Inside a robot's hollow base, a 20 mm cable bundle rises on the vertical centre axis and twists ±170° above its lowest clamp. Please design what holds that clamp.

Take the axis as x = y = 0 and the floor as z = 0. The P-clip sits on a vertical face at x = 12.3 mm, with the bundle on the axis at z = 60 and its M5 screw at y = 18.5. Before the clip, the bundle comes in as a slack loop. It must be tied at x = -10, y = 42, with its centre at about z = 20, so that it stays off the floor.

The only place to mount is a downward face at z = 10 in the rear sill, from x = -148 to -128 and y = -53 to -9. A floor plate closes the base at z = 0. The harness weighs under 2 kg. It is dry inside. 400 a year.

The mounting face is 150 mm from the clip and leaves 10 mm above the floor. A flat strip fits there: 4 mm S235, 38 mm wide, held from below by two M5 button heads, which stay clear of the floor plate. With 20 N at the clip it sags about 0.5 mm (20 × 150³ / (3 × 210,000 × 203)).

At the axis the strip turns up 90° into a leg whose inner face is the clip's seat. The leg leans sideways as it rises, to bring metal behind the screw at y = 18.5. The M5 thread is cut straight into the 4 mm sheet, which gives five turns.

A tongue 28 mm wide runs out in the flat to the loop's tie. Notches 8 mm long narrow it to 20 mm and keep the tie from sliding. One laser-cut blank with one bend does all this. It is tumbled, because cables touch its edges, and zinc plated.

CAD program (CadQuery, mm):

```python
"""Harness stay."""

import cadquery as cq

TIE_NOTCH = 8  # wide enough for a 7.6 mm cable tie
CLEAR = 5.5
TAPPED = 5

LOW_CLIP_RISE = 20 / 2 + 1.5 + 0.8  # bundle, liner and band of the P-clip
LOW_CLIP_SCREW = 18.5
TONGUE_HEAD = 28
TONGUE_WAIST = 20
LOW_CLIP_Z = 60
BRACKET_T, STAY_Z, STAY_TIE_X, STAY_TIE_Y = 4, 10, -10, 42
STAY_BEND = LOW_CLIP_RISE - BRACKET_T
STAY_SCREWS = [(-138, -42), (-138, -20)]  # in a recess of the rear sill
STAY_RISE = LOW_CLIP_Z - STAY_Z - BRACKET_T

BEND_Z = STAY_Z + BRACKET_T  # The inner radius is one thickness.
TIP_Y = STAY_TIE_Y + 14
NOTCH_LOW, NOTCH_HIGH = STAY_TIE_Y - TIE_NOTCH / 2, STAY_TIE_Y + TIE_NOTCH / 2
HEAD_LEFT, HEAD_RIGHT = STAY_TIE_X - TONGUE_HEAD / 2, STAY_TIE_X + TONGUE_HEAD / 2
WAIST_LEFT, WAIST_RIGHT = STAY_TIE_X - TONGUE_WAIST / 2, STAY_TIE_X + TONGUE_WAIST / 2


def within(low, high):
    return cq.selectors.BoxSelector(low, high)


# a notched tongue that keeps the slack loop off the floor
base = (
    cq.Workplane("XY", origin=(0, 0, STAY_Z - BRACKET_T))
    .polyline([
        (-146, -50), (STAY_BEND, -50), (STAY_BEND, -12), (HEAD_RIGHT, -12),
        (HEAD_RIGHT, NOTCH_LOW), (WAIST_RIGHT, NOTCH_LOW), (WAIST_RIGHT, NOTCH_HIGH), (HEAD_RIGHT, NOTCH_HIGH),
        (HEAD_RIGHT, TIP_Y), (HEAD_LEFT, TIP_Y),
        (HEAD_LEFT, NOTCH_HIGH), (WAIST_LEFT, NOTCH_HIGH), (WAIST_LEFT, NOTCH_LOW), (HEAD_LEFT, NOTCH_LOW),
        (HEAD_LEFT, -12), (-146, -12),
    ])
    .close()
    .extrude(BRACKET_T)
)
base = base.edges("|Z and <X").fillet(7)
base = base.edges("|Z and >Y").fillet(4)
base = base.edges("|Z").edges(within((-30, NOTCH_LOW - 1, 0), (10, NOTCH_HIGH + 1, 20))).fillet(1)
base = base.edges("|Z").edges(within((HEAD_RIGHT - 1, -13, 0), (HEAD_RIGHT + 1, -11, 20))).fillet(2)
base = base.edges("|Z").edges(within((HEAD_LEFT - 1, -13, 0), (HEAD_LEFT + 1, -11, 20))).fillet(6)
base = base.cut(
    cq.Workplane("XY").pushPoints(STAY_SCREWS).circle(CLEAR / 2).extrude(STAY_Z + 1)
)

bend = (
    cq.Workplane("YZ", origin=(STAY_BEND, 0, 0))
    .center(-31, STAY_Z - BRACKET_T / 2)
    .rect(38, BRACKET_T)
    .revolve(90, (19, 1.5 * BRACKET_T), (-19, 1.5 * BRACKET_T))
)

# carries the lower clip
flange = (
    cq.Workplane("YZ", origin=(LOW_CLIP_RISE, 0, 0))
    .polyline([
        (-50, BEND_Z), (-12, BEND_Z), (-12, BEND_Z + 12), (27, BEND_Z + STAY_RISE - 10),
        (27, BEND_Z + STAY_RISE + 7), (-16, BEND_Z + STAY_RISE + 7), (-50, BEND_Z + 12),
    ])
    .close()
    .extrude(BRACKET_T)
)
flange = flange.edges("|X").edges(within((0, -13, BEND_Z + 11), (20, 28, 70))).fillet(4)
flange = flange.edges("|X").edges(within((0, -51, BEND_Z + 11), (20, -15, 70))).fillet(6)
flange = flange.cut(
    cq.Workplane("YZ", origin=(LOW_CLIP_RISE - 1, LOW_CLIP_SCREW, LOW_CLIP_Z))
    .circle(TAPPED / 2)
    .extrude(BRACKET_T + 2)
)

result = base.union(bend).union(flange)
```
